Joins the two tubes of a telescopic mast and locks the height. Heights run from the fixed tube's upper end.
- Fixed tube: 42.4 mm outside, 38.4 mm inside, with a 5.5 mm hole at -17 mm for a screw that clocks the collar.
- Sliding tube: 35 mm outside, 150 mm of travel. On the same side as that hole it has a 5.2 mm slot, for an M5 screw at +13 mm that keys it and stops the lift.
- When lowered, the upper mast lands on the collar at +26 mm, on a rubber washer 36 x 42 mm.
- The height is locked by hand, without tools, by an M5 clamping lever. The grip on the fixed tube must stay tight meanwhile.
- It holds 47 N of weight, 240 N in a knock.
- 50 a year; dust and damp.

Two grips of different size must work apart in one piece. I mill the collar from 6061-T6, 60 mm high and 50 mm round, and bore both diameters in one set-up to keep the tubes in line.

The lower bore is 42.6 mm and takes 34 mm of the fixed tube. The upper bore is 35.2 mm. One slit, 1.5 mm wide, runs the full height through a lug. A second slit cuts across the lug's half just above the fixed tube, so easing the lever leaves the lower screw's grip alone. Above the step the bore stays at 36.5 mm for 6 mm, so the lower clamp cannot pinch the sliding tube.

A hand on the lever gives about 1.8 N m, or 1.8 kN in the M5 thread. Two jaws at a friction of 0.15 then hold at least 540 N against the 240 N. The threads for clocking screw and key lie opposite the slit, where the ring stays whole.

The model, in FreeCAD:

```python
"""Mast collar. Here z = 0 is its lower face; the fixed tube's upper end, from which the brief counts, lies at z = 34."""

import math

import FreeCAD as App
import Part
from FreeCAD import Vector

CLEARANCE = {3: 3.4, 4: 4.5, 5: 5.5, 6: 6.6}
LEAD_IN = 0.5
TUBE_CLAMP = 0.2
MAST_D = 42.4
COLLAR_H = 60
COLLAR_D = 50
COLLAR_STEP = 34
SLIT = 1.5
CLAMP_LUG, CLAMP_Y, CLAMP_Z, MAST_KEY_Z = (28, 35), 28.5, (17, 50), 47
RELIEF_D, RELIEF_TOP = 36.5, 40  # the lower clamp stays clear of the sliding tube
INNER_D = 35
POCKET_R = 5.5
LUG_R = 1.5
X, Y, Z = Vector(1, 0, 0), Vector(0, 1, 0), Vector(0, 0, 1)


def drilled(body, places, d, depth):
    """Each place is a point and the direction out of the face that it lies on."""
    for point, out in places:
        body = body.cut(Part.makeCylinder(d / 2, depth, point, -out))
    return body


def mouth(body, places, d, size):
    """A 45 degree lead-in or countersink on a hole of diameter d."""
    for point, out in places:
        body = body.cut(Part.makeCone(d / 2 + size, d / 2, size, point, -out))
    return body


BOTTOM = (Vector(0, 0, 0), -Z)
TOP = (Vector(0, 0, COLLAR_H), Z)
CLAMP_HOLES = [(Vector(-CLAMP_LUG[0] / 2, CLAMP_Y, z), -X) for z in CLAMP_Z]
# these two start clear of the round outside and end on the collar's axis
MAST_KEY, COLLAR_PIN = ((Vector(0, -COLLAR_D, z), -Y) for z in (MAST_KEY_Z, CLAMP_Z[0]))


def collar_outline():
    r = COLLAR_D / 2
    half, end = CLAMP_LUG[0] / 2, CLAMP_LUG[1]

    # centre of the pocket fillet, tangent to the lug's side and to the round
    px = half + POCKET_R
    py = math.sqrt((r + POCKET_R) ** 2 - px ** 2)
    a = math.atan2(py, px)
    corner = LUG_R * math.sqrt(0.5)

    def side(s):
        """The lug's side with its two fillets, s = 1 at +x and -1 at -x."""
        on_round = Vector(s * r * math.cos(a), r * math.sin(a), 0)
        pocket_mid = Vector(s * (px - POCKET_R * math.cos(a / 2)), py - POCKET_R * math.sin(a / 2), 0)
        low = Vector(s * half, py, 0)
        high = Vector(s * half, end - LUG_R, 0)
        corner_mid = Vector(s * (half - LUG_R + corner), end - LUG_R + corner, 0)
        on_end = Vector(s * (half - LUG_R), end, 0)
        edges = [
            Part.Arc(on_round, pocket_mid, low).toShape(),
            Part.LineSegment(low, high).toShape(),
            Part.Arc(high, corner_mid, on_end).toShape(),
        ]
        return edges, on_round, on_end

    right, round_right, end_right = side(1)
    left, round_left, end_left = side(-1)
    edges = right + [Part.LineSegment(end_right, end_left).toShape()] + left[::-1]
    edges.append(Part.Arc(round_left, Vector(0, -r, 0), round_right).toShape())
    return Part.Face(Part.Wire(edges))


def make_mast_collar():
    collar = collar_outline().extrude(Vector(0, 0, COLLAR_H))
    collar = drilled(collar, [BOTTOM], MAST_D + TUBE_CLAMP, COLLAR_STEP)
    collar = drilled(collar, [BOTTOM], RELIEF_D, RELIEF_TOP)
    collar = drilled(collar, [TOP], INNER_D + TUBE_CLAMP, COLLAR_H)
    collar = mouth(collar, [BOTTOM], MAST_D + TUBE_CLAMP, LEAD_IN)
    collar = mouth(collar, [TOP], INNER_D + TUBE_CLAMP, LEAD_IN)
    collar = collar.cut(Part.makeBox(SLIT, COLLAR_D, COLLAR_H, Vector(-SLIT / 2, 0, 0)))
    # frees the upper clamp from the lower one
    collar = collar.cut(Part.makeBox(2 * COLLAR_D, COLLAR_D, SLIT, Vector(-COLLAR_D, 0, COLLAR_STEP)))
    collar = drilled(collar, CLAMP_HOLES, CLEARANCE[5], CLAMP_LUG[0] / 2)
    collar = drilled(collar, CLAMP_HOLES, 5, CLAMP_LUG[0])
    collar = drilled(collar, [MAST_KEY, COLLAR_PIN], 5, COLLAR_D)
    return collar.removeSplitter()


result = make_mast_collar()
Part.show(result)
```
